The moving contact of a 250 V, 10 A light switch hangs and rocks in two brass forks, and all sizes here are from that pivot. The forks are 0.76 mm thick, with inner faces 5.84 mm to each side and V notches of 45° rounded to 0.5 mm; fixed domed tips stand 4.07 mm in front of and behind the pivot's plane, 9 mm below it, and brass crosses 11.7 mm below. A double-headed rivet, heads 3 mm across and 0.8 mm high on a 1.5 mm shank, must meet either tip with at least 0.3 N. The force comes from a coil spring, 4.4 mm outside, 3.7 mm inside, 10.4 mm long when free and with a rate of 0.57 N/mm, which has to stay on the bar; its other end rests 1.4 mm below the pivot and 2.1 mm to the open side. Yearly need: 200,000.

Ten amperes through a part that rocks on its own edges calls for copper, silvered so that the edges keep conducting. A flat shape needs no bending: it is pierced and blanked from 0.61 mm strip, and tumbling rounds the edges that rock.

It is a U with an ear at the top of each leg, and the ears lie in the forks. Two legs of 2.1 mm give 2.6 mm² together, or about 4 A/mm².

The spring stands between the legs, on a seat 6.6 mm below the pivot, and its axis crosses the bar's middle at 6.5 mm. There it is 6.3 mm long and pushes with 2.3 N, at 23° to the bar. With the rivet at 9.2 mm, the tips get 2.3 × sin 23° × 6.5/9.2 = 0.6 N, twice what is asked. A barbed tang, 3.73 mm across, lightly grips the coil's 3.7 mm bore.

The bar ends 11.3 mm below the pivot, so it swings clear of the brass beneath.

The part in CadQuery (millimetres):

```python
"""Contact bar."""

from math import atan2, cos, degrees, radians, sin, sqrt, tan
import cadquery as cq

LAND = 0.5
SEAT_PLAY = 0.1
AXLE_Z = -9.5
THROW = 22
ARM_L = 5.6
SNAP_SPRING = {"wire": 0.35, "outer": 4.4, "active_coils": 4, "free_length": 10.4}
SPRING_BORE = SNAP_SPRING["outer"] - 2 * SNAP_SPRING["wire"]
STRIP_T = 0.76
PIVOT_Z, TILT, BAR_T, BAR_R, LEG_W, SEAT_DROP, TIP_DROP = -13.3, 18, 0.61, 0.25, 2, 6.5, 9.2
TANG_NECK, TANG_BARB, TANG_H = 2.5, 0.6, 1.6
TIP_HOLE = 1.6
PAD_W = 4.2
FORK_H = 1.2
FORK_R = 0.5
ARCH_Y = 6.6
ARCH_FROM = ARCH_Y - STRIP_T


def turned(x, z, angle):
    """A point of a piece that is tilted about y."""
    a = radians(angle)
    return cq.Vector(x * cos(a) + z * sin(a), 0, z * cos(a) - x * sin(a))


SPRING_FOOT = cq.Vector(0, 0, PIVOT_Z) + turned(0, -SEAT_DROP, TILT)
SPRING_WAY = cq.Vector(0, 0, AXLE_Z) + turned(0, -ARM_L, -THROW) - SPRING_FOOT
LEAN = degrees(atan2(SPRING_WAY.x, SPRING_WAY.z))


def bar_outline():
    """A U with an ear at the top of each leg, and between the legs a barbed tang that grips the spring's end coil."""
    ear, sole = ARCH_Y + STRIP_T, -sqrt(FORK_R**2 - (BAR_T / 2) ** 2)
    seat, end = -SEAT_DROP - BAR_T / 2 * tan(radians(LEAN - TILT)), -TIP_DROP - PAD_W / 2
    leg, shoulder = SNAP_SPRING["outer"] / 2 + LAND, ARCH_FROM - BAR_R
    half = [(PAD_W / 2, end), (leg + LEG_W, seat - LEG_W / 2), (shoulder, sole), (ear, sole), (ear, FORK_H), (shoulder - LEG_W, FORK_H),
            (leg, seat), (TANG_NECK / 2, seat), (SPRING_BORE / 2 + SEAT_PLAY, seat + TANG_BARB), (TANG_NECK / 2, seat + TANG_H)]
    return cq.Sketch().polygon([*half, *[(-y, z) for y, z in reversed(half)], half[0]])


blank = (
    bar_outline()
    .vertices()
    .fillet(BAR_R)
    .reset()
    .push([(0, -TIP_DROP)])
    .circle(TIP_HOLE / 2, mode="s")
    .reset()
)

result = cq.Workplane("YZ", origin=(-BAR_T / 2, 0, 0)).placeSketch(blank).extrude(BAR_T)
```
